- One a year, for a powered wheelchair: a cross member that carries the battery box between the two front uprights.
- Datum: the middle of the bar's axis, midway between the uprights. Their facing sides are 388 mm apart; they are 20 mm square steel tubes.
- Battery box: hangs behind the bar on two M6 bolts that run fore and aft, 108 mm to either side of the datum, at axis height. Its ears are flat and 40 mm tall.
- Two hold-down straps, 20 mm wide, hook over the bar 30 mm to either side of the datum and are screwed to its front with 4.2 mm tapping screws at axis height.
- Load: 7.7 kg of box and batteries, centred about 76 mm behind the axis; allow three times its weight for bumps.

Three times 7.7 kg is 227 N, or 113 N at each bolt. With a bolt 86 mm from the upright, the bar bends by 9.7 N m at most. A 20 × 20 × 1.5 mild steel tube keeps about 570 mm³ of section modulus at the bolt hole, so that is about 17 MPa. The box also twists the bar by 17 N m, which a closed section takes far better than an angle or a flat would.

It is sawn square to 388 mm and welded between the uprights. The M6 bolts would crush a 1.5 mm wall, so at ±108 mm I drill 10.1 mm right through for steel sleeves, 10 mm outside, 7 mm inside and 20 mm long. They are welded in and dressed flush, so that the box's flat ears bear on the bar.

The strap screws need only the front wall, with 3.3 mm pilot holes at ±30 mm. These holes do a second job: the uprights close both ends of the tube, and the hot air from welding escapes through them.

The part in CadQuery (millimetres):

```python
"""Battery bar. Its middle is the origin; x runs to the rider's left, y up and z forward."""

import cadquery as cq

SIDES = (-1, 1)  # the rider's right, then left
PILOT = {2.2: 1.7, 2.9: 2.3, 4.2: 3.3}  # pilot holes for tapping screws
CRUSH_HOLE = 10.1
TUBE, TUBE_WALL, TUBE_R = 20, 1.5, 2.5
SIDE_Y = 204
CROSS_BAR_L = 2 * SIDE_Y - TUBE
CRADLE_BOLT_Y = 108
STRAP_Y = 30

length = CROSS_BAR_L
size = TUBE
bore = size - 2 * TUBE_WALL

inside = cq.Workplane("XY").box(length, bore, bore).edges("|X").fillet(TUBE_R - TUBE_WALL)

tube = (
    cq.Workplane("XY")
    .box(length, size, size)
    .edges("|X")
    .fillet(TUBE_R)
    .cut(inside)
)

tube = (
    tube.faces(">Z")
    .workplane(origin=(0, 0, 0))
    .pushPoints([(s * CRADLE_BOLT_Y, 0) for s in SIDES])
    .hole(CRUSH_HOLE, size)
    .faces(">Z")
    .workplane(origin=(0, 0, 0))
    .pushPoints([(s * STRAP_Y, 0) for s in SIDES])
    .hole(PILOT[4.2], size / 4)  # one wall
)

result = tube
```
